Spins 24 microtubes at 13,500 rpm, with at least 15,000 x g at their tips. Heights are from the plane of the tube mouths, millimetres.

- Tubes: body 10.8, rim 13, 38 below the rim, 3.6 g full.
- Shaft: cone 1 in 3 on diameter, 12 at height −13.5, 10.5 long, then M8 up to 6. Cross pin 3 x 18 at −16.5.
- Nut: collar 23.6 x 3, seated at −2, kept in by a 24 x 1.2 bore circlip. It grips 8 of the shaft's thread, and must not catch while the rotor sits on the pin wrongly.
- Sealed cover: sleeve bore 33.2 round the hub at height 0, plug 125.8 in the rim at 13.2; O-rings of 2 mm cord.
- Room: 192 diameter, −43 to 22; a fixed collar below the hub ends at −27.
- A thin shroud will close the underside.
- Keep stored energy low. Autoclaved at 121 °C.
- 2,000 a year.

Each full tube presses outward with about 490 N, so the metal must be strong for its weight: 7075-T6, anodised. Hub and body are one piece, turned, drilled and milled, and balanced on their own cone. Peak stress is estimated at 143 MPa against 503 MPa yield.

The mouths lie on a 55 mm radius, which leaves 1.4 mm between rims. At 45° the tips reach 81.7 mm, or 16,600 x g. The pockets are 11 mm.

Metal far out costs the most energy. Between the pockets, wedges and flutes are therefore milled from below, to walls of about 1 mm, with corners of 2.5 and 5 mm radius for ball mills. The shroud will cover them.

Three cross slots under the hub, 3.2 mm wide, take the pin, and ramps lead it in. On a ridge the rotor stands 9.5 mm high, out of reach of the nut's 8 mm of thread.

The O-ring grooves leave 1.6 mm for the 2 mm cord, a 20% squeeze.

The model, in CadQuery:

```python
"""Rotor. One piece with its hub, so that it is balanced on its own cone."""

from math import cos, radians, sin, tan
import cadquery as cq

SHAFT_D = 12
TAPER = 1 / 3
CONE_Z = -13.5
CONE_L = 10.5
POCKETS = 24
POCKET_ANGLE = 45
MOUTH_R = 55
POCKET_D = 11
POCKET_DEEP = 37
POCKET_WALL = 1
ROTOR_R, ROTOR_LOW, RIM_BORE, RIM_R, RIM_TOP, WEB, WEB_FILLET = 86.2, -31.2, 63.1, 65.6, 16, (-11, -8.5), 3
RECESS_R, RECESS_WALL, FLUTE_R = 2.5, 0.9, 5  # cut away between the pockets, to keep the stored energy low
FLUTES = [((57.5, 0, -14.5), (80, 0, -32.5)),  # ends of their centre lines: between two pockets, along their flanks, across their tips
          *[ends for s in (-1, 1) for ends in (((54.5, 3 * s, -15), (78, 3 * s, -35.5)), ((89.5, 6.5 * s, -27.5), (80.5, 2.5 * s, -35.5)))]]
HUB_R, HUB_FOOT_R, HUB_Z, SEAT_D, SEAT_Z = 16.4, 12, (-25, 5), 24, -2
DRIVE_SLOTS, DRIVE_SLOT, DRIVE_RAMP = (0, 60, 120), (3.2, 10.8), 5  # deeper than the nut's thread is long, so the nut catches only with the pin in a slot
CORD = 2
GROOVE_W = 2.7
INNER_RING = (30, 0)
OUTER_RING = (125, 13.2)
NUT_COLLAR = 3
NUT_FLOAT = 0.6


def along_pocket(depth, across):
    """(r, z) of a place in a pocket's section: down its axis from the mouth, and outward across it."""
    a = radians(POCKET_ANGLE)
    return MOUTH_R + depth * sin(a) + across * cos(a), across * sin(a) - depth * cos(a)


def on_cone(across, r=None, z=None):
    """Where the cone that lies so far from the pockets' axes has that radius or height."""
    (r0, z0), slope = along_pocket(0, across), tan(radians(POCKET_ANGLE))
    return (r, z0 - (r - r0) / slope) if z is None else (r0 - (z - z0) * slope, z)


def cone_r(z):
    return (SHAFT_D - (z - CONE_Z) * TAPER) / 2


SHELL, HALF_PITCH = POCKET_D / 2 + POCKET_WALL, 180 / POCKETS
CONE_ENDS = (CONE_Z - 1.5, CONE_Z + CONE_L + 0.3)
HUB_BORE = [(cone_r(CONE_ENDS[0]), HUB_Z[0]), *[(cone_r(z), z) for z in CONE_ENDS], (cone_r(CONE_ENDS[1]), SEAT_Z)]
HUB_HEAD = [(SEAT_D / 2, SEAT_Z), (SEAT_D / 2, HUB_Z[1]), (HUB_R - 0.3, HUB_Z[1]), (HUB_R, HUB_Z[1] - 0.3)]
ROTOR_DISH = [(HUB_R, WEB[1]), (MOUTH_R + WEB[1], WEB[1])]
ROTOR_RIM = [(RIM_BORE, RIM_BORE - MOUTH_R), (RIM_BORE, RIM_TOP - 0.8), (RIM_BORE + 0.4, RIM_TOP)]
ROTOR_BACK = [(RIM_R - 0.3, RIM_TOP), (RIM_R, RIM_TOP - 0.3), on_cone(SHELL, r=RIM_R)]
ROTOR_BAND = [on_cone(SHELL, r=ROTOR_R), (ROTOR_R, ROTOR_LOW + 3.7), (ROTOR_R - 3.7, ROTOR_LOW)]
ROTOR_HOLLOW = [on_cone(-SHELL, z=ROTOR_LOW), on_cone(-SHELL, z=WEB[0]), (HUB_FOOT_R, WEB[0]), (HUB_FOOT_R, HUB_Z[0])]
HUB_GROOVE = (INNER_RING[0], INNER_RING[1] - GROOVE_W / 2, GROOVE_W)  # grooves: diameter, height, width
RIM_GROOVE = (OUTER_RING[0] + 2 * CORD, OUTER_RING[1] - GROOVE_W / 2, GROOVE_W)
SEAT_GROOVE = (25.2, SEAT_Z + NUT_COLLAR + NUT_FLOAT, 1.3)  # for a circlip DIN 472, 24 x 1.2
POCKET_PLACES = [360 * k / POCKETS for k in range(POCKETS)]
BETWEEN_POCKETS = [HALF_PITCH * (2 * k + 1) for k in range(POCKETS)]
_apex, _mouth = (POCKET_D / 2 + RECESS_WALL + RECESS_R) / sin(radians(HALF_PITCH)), ROTOR_R + RECESS_R + 1
RECESS = [(r, s * (r - _apex) * tan(radians(HALF_PITCH)), on_cone(POCKET_D / 2 - RECESS_R, r=r)[1]) for r, s in ((_apex, 0), (_mouth, 1), (_mouth, -1))]  # centres of its round corners


def around(tool, angles):
    """Copies of a tool, turned about Z to these angles."""
    return cq.Workplane().newObject([tool.rotate((0, 0, 0), (0, 0, 1), angle).val() for angle in angles])


def recess():
    """The wedge that is cut from below between two pockets, up to the smooth back."""
    face = cq.Face.makeFromWires(cq.Wire.makePolygon([cq.Vector(*p) for p in RECESS], close=True))
    wedge = cq.Workplane(obj=cq.Solid.extrudeLinear(face, cq.Vector(0, 0, ROTOR_LOW)))
    return wedge.union(wedge.shell(RECESS_R))


def flute(ends):
    """A round-ended cutter along a centre line."""
    start, end = (cq.Vector(*p) for p in ends)
    axis = end - start
    length, c = axis.Length, FLUTE_R * cos(radians(45))
    return (
        cq.Workplane(cq.Plane(start, axis, cq.Vector(0, 0, 1).cross(axis)))
        .moveTo(-FLUTE_R, 0)
        .threePointArc((-c, c), (0, FLUTE_R))
        .lineTo(length, FLUTE_R)
        .threePointArc((length + c, c), (length + FLUTE_R, 0))
        .close()
        .revolve(360, (0, 0, 0), (1, 0, 0))
    )


r, side = POCKET_D / 2, DRIVE_SLOT[0] / 2

outline = [*HUB_BORE, *HUB_HEAD, *ROTOR_DISH, *ROTOR_RIM, *ROTOR_BACK, *ROTOR_BAND, *ROTOR_HOLLOW]
section = (
    cq.Sketch()
    .polygon([*outline, outline[0]])
    .vertices(cq.selectors.BoxSelector((0, WEB[0] - 0.1, -1), (ROTOR_R, WEB[1] + 0.1, 1)))  # the corners of the web
    .fillet(WEB_FILLET)
)
rotor = cq.Workplane("XZ").placeSketch(section).revolve(360, (0, 0, 0), (0, 1, 0))

d, z, width = HUB_GROOVE
rotor = rotor.cut(cq.Workplane("XY", origin=(0, 0, z)).circle(1.5 * d).circle(d / 2).extrude(width))
for d, z, width in (RIM_GROOVE, SEAT_GROOVE):
    rotor = rotor.cut(cq.Workplane("XY", origin=(0, 0, z)).circle(d / 2).extrude(width))

drive_slot = (
    cq.Workplane("YZ", origin=(0, 0, HUB_Z[0]))
    .polyline([(DRIVE_RAMP, 0), (side, DRIVE_RAMP - side), (side, DRIVE_SLOT[1]),
               (-side, DRIVE_SLOT[1]), (-side, DRIVE_RAMP - side), (-DRIVE_RAMP, 0)])
    .close()
    .extrude(HUB_FOOT_R + 1, both=True)
)
for angle in DRIVE_SLOTS:  # their ramps meet in ridges, and turn the drive pin into the nearest slot
    rotor = rotor.cut(drive_slot.rotate((0, 0, 0), (0, 0, 1), angle))

pocket = (
    cq.Workplane("XZ")
    .polyline([(0, 0.5), (r + 1, 0.5), (r, -0.5), (r, -POCKET_DEEP), (0, -POCKET_DEEP - r / tan(radians(59)))])
    .close()
    .revolve(360, (0, 0, 0), (0, 1, 0))
    .rotate((0, 0, 0), (0, 1, 0), -POCKET_ANGLE)
    .translate((MOUTH_R, 0, 0))
)
rotor = rotor.cut(around(pocket, POCKET_PLACES))

for ends in FLUTES:
    rotor = rotor.cut(around(flute(ends), BETWEEN_POCKETS))
rotor = rotor.cut(around(recess(), BETWEEN_POCKETS))

result = rotor
```
